For the sweeping brush drive of a robot vacuum we need the small gear on the motor shaft, two per robot and 400,000 a year.

The shaft is 2 mm thick over the crests of its straight knurl, whose grooves are 0.08 mm deep, and ends 6.4 mm from the motor's face. The mating gear is acetal with 66 teeth of module 0.5, 20° pressure angle and a profile shift of −0.3. Its axis is 19 mm away, and its teeth run from 2.4 to 5.2 mm off the motor's face. The case wall ends 2 mm off that face.

The shaft runs at about 6,000 rpm with 1 mN m, and 3.2 mN m when hair jams the brush. The drive is greased for life and must be quiet in a living room.

Centre distance and module leave 10 teeth: 2 × 19 / 0.5 − 66. So few teeth are undercut at the root, and a profile shift of +0.3 thickens them while it matches the gear's −0.3.

The load is small: 3.2 mN m at 2.5 mm radius is 1.3 N on the tooth. Plastic will do, and nylon runs quietly at 6,000 rpm. Against an acetal gear it also wears less than acetal would. Moulding gives finished teeth at this volume, with a pin gate on the end face.

The pinion is 4 mm long, from 2.2 to 6.2 mm off the motor's face. It covers the gear's teeth at both ends and stays on the shaft. The bore is 1.96 mm, so the knurl bites in and carries the torque without glue. Between bore and tooth roots about 1 mm of nylon remains to hold the press fit.

CAD program (FreeCAD, mm):

```python
"""Side pinion. z = 0 is its end nearest the motor, 2.2 mm off the motor's face; +z points away from the motor."""

import math
import FreeCAD as App
import Part
from FreeCAD import Vector

SIDES = (1, -1)  # the two flanks of a tooth
SIDE_PINION = (0.5, 10, 0.3)
BACKLASH = 0.06
ADDENDUM = 0.9
PINION_W = 4
PRESS = 0.02
SIDE_MOTOR = (24.4, 16, 2, 6, 1.2, 17, 2, 0)


def polar(r, angle):
    return Vector(r * math.cos(math.radians(angle)), r * math.sin(math.radians(angle)), 0)


def tip_r(gear):
    m, z, shift = gear
    return m * (z / 2 + ADDENDUM + shift)


def root_r(gear):
    m, z, shift = gear
    return m * (z / 2 - 1.25 + shift)


def teeth(gear, z0, z1):
    """An involute spur gear of 20 degrees with a tooth on +x."""
    m, z, shift = gear
    pressure = math.radians(20)
    base, tip, root = m * z / 2 * math.cos(pressure), tip_r(gear), root_r(gear)
    involute = lambda a: math.tan(a) - a
    half = lambda r: math.degrees((math.pi / 2 + 2 * shift * math.tan(pressure) - BACKLASH / m) / z + involute(pressure) - involute(math.acos(base / max(r, base))))
    foot = max(base, root)
    flank, edges = (foot, (foot + tip) / 2, tip), []
    for a in (360 * k / z for k in range(z)):
        for way in SIDES:
            edges.append(Part.Arc(*(polar(r, a + way * half(r)) for r in flank)).toShape())
            if root < foot:
                edges.append(Part.LineSegment(polar(root, a + way * half(foot)), polar(foot, a + way * half(foot))).toShape())
        edges.append(Part.LineSegment(polar(tip, a - half(tip)), polar(tip, a + half(tip))).toShape())
        edges.append(Part.LineSegment(polar(root, a + half(foot)), polar(root, a + 360 / z - half(foot))).toShape())
    outline = Part.Face(Part.Wire(Part.sortEdges(edges)[0]))
    return outline.translated(Vector(0, 0, z0)).extrude(Vector(0, 0, z1 - z0))


gear = SIDE_PINION
bore = SIDE_MOTOR[2] - 2 * PRESS

result = teeth(gear, 0, PINION_W).cut(Part.makeCylinder(bore / 2, PINION_W))
Part.show(result)
```
